The electronics of a survey boat sit in a plastic box that must meet IP67 even if the hull takes in water. Design the seal between box and lid. It will be opened now and then for repair.

All positions are from the middle of the box.
- Box and lid: 180 x 130, corners of 8 mm radius. The box's rim is 3 mm wide; the lid is 3 mm aluminium.
- Four screws at (±83.5, ±58.5) pull the lid down on metal spacers, 8 across and 2 high. The spacers stand on bosses 12.4 square, level with the rim and joined to it.
- At (±44, ±61) the long sides have niches 9 wide, open to the outside, for mounting screws. The rim runs round them, 3 mm thick, and a screwdriver must still reach in.
- Circuit boards are lifted out through the middle. The largest, 80 x 104 with square corners, reaches to x = -79 and y = ±52.

120 a year.

Four screws can't press a hard rubber seal evenly over spans of 167 mm, so I use soft closed-cell EPDM sponge, 3 mm thick. The spacers stop the lid at 2 mm, which squeezes it by a third however hard the screws are tightened. It is cut flat from sheet, with no tool to pay for.

The outline matches the lid, with 8 mm holes that fit round the spacers and slots that keep the niches open. Inside each spacer it bears on 2.2 mm of the boss, which stops water that comes down past the screw. The opening is a plain 158 x 104 rectangle with 8 mm corners. The largest board is just as wide, and its square corners would catch the round ones by 3.3 mm. So the gasket is cut from self-adhesive sheet and stuck to the lid: it comes off with the lid, and leaves the boards the box's whole mouth. A wider opening wouldn't do as well. At the niches the rim begins 53.5 mm off the middle, so 1 mm of room beside the board would leave the sponge only 0.5 mm of overhang there, and a gasket laid slightly askew would bare part of the rim. A drop of epoxy holds each spacer to the lid too, so that none falls among the boards. At the niches, the band is narrowest: it runs from 52 to 56.5 mm off the middle, so it still covers the whole 3 mm rim there. Elsewhere it is 11 to 13 mm wide and overhangs the rim inward, which makes it easy to handle and to lay straight.

CAD program (FreeCAD, mm):

```python
"""Box gasket."""

import math
import FreeCAD as App
import Part
from FreeCAD import Vector

SPONGE_T = 3
SPACER_D = 8
BOX_SIZE = (180, 130, 64)
BOX_R = 8
MOUNTS = [(x, y) for x in (-44, 44) for y in (-61, 61)]
NICHE_W = 9  # the walls step in round the mounts' screws, which thus stand outside the sealed room
BOX_SCREWS = [(x, y) for x in (-83.5, 83.5) for y in (-58.5, 58.5)]
BOX_GASKET_OPENING = (158, 104)  # too tight for the largest board, so the gasket is stuck to the lid and comes off with it


def rounded_plate(length, width):
    plate = Part.makeBox(length, width, SPONGE_T, Vector(-length / 2, -width / 2, 0))
    corners = [e for e in plate.Edges if e.BoundBox.ZLength > SPONGE_T / 2]
    return plate.makeFillet(BOX_R, corners)


def box_cover(size, screws, hole_d):
    holes = [Part.makeCylinder(hole_d / 2, SPONGE_T, Vector(x, y, 0)) for x, y in screws]
    return rounded_plate(*size[:2]).cut(holes)


def niches(width):
    slots = []
    r = width / 2
    for x, y in MOUNTS:
        outer_y = y + math.copysign(width, y)
        start, end = Vector(x - r, y, 0), Vector(x + r, y, 0)
        tip = Vector(x, y - math.copysign(r, y), 0)
        arc = Part.Arc(start, tip, end).toShape()
        sides = Part.makePolygon([end, Vector(x + r, outer_y, 0), Vector(x - r, outer_y, 0), start])
        profile = Part.Wire([arc] + sides.Edges)
        slots.append(Part.Face(profile).extrude(Vector(0, 0, SPONGE_T)))
    return slots


gasket = box_cover(BOX_SIZE, BOX_SCREWS, SPACER_D)
gasket = gasket.cut(niches(NICHE_W))
gasket = gasket.cut(rounded_plate(*BOX_GASKET_OPENING))

result = gasket.removeSplitter()
Part.show(result)
```
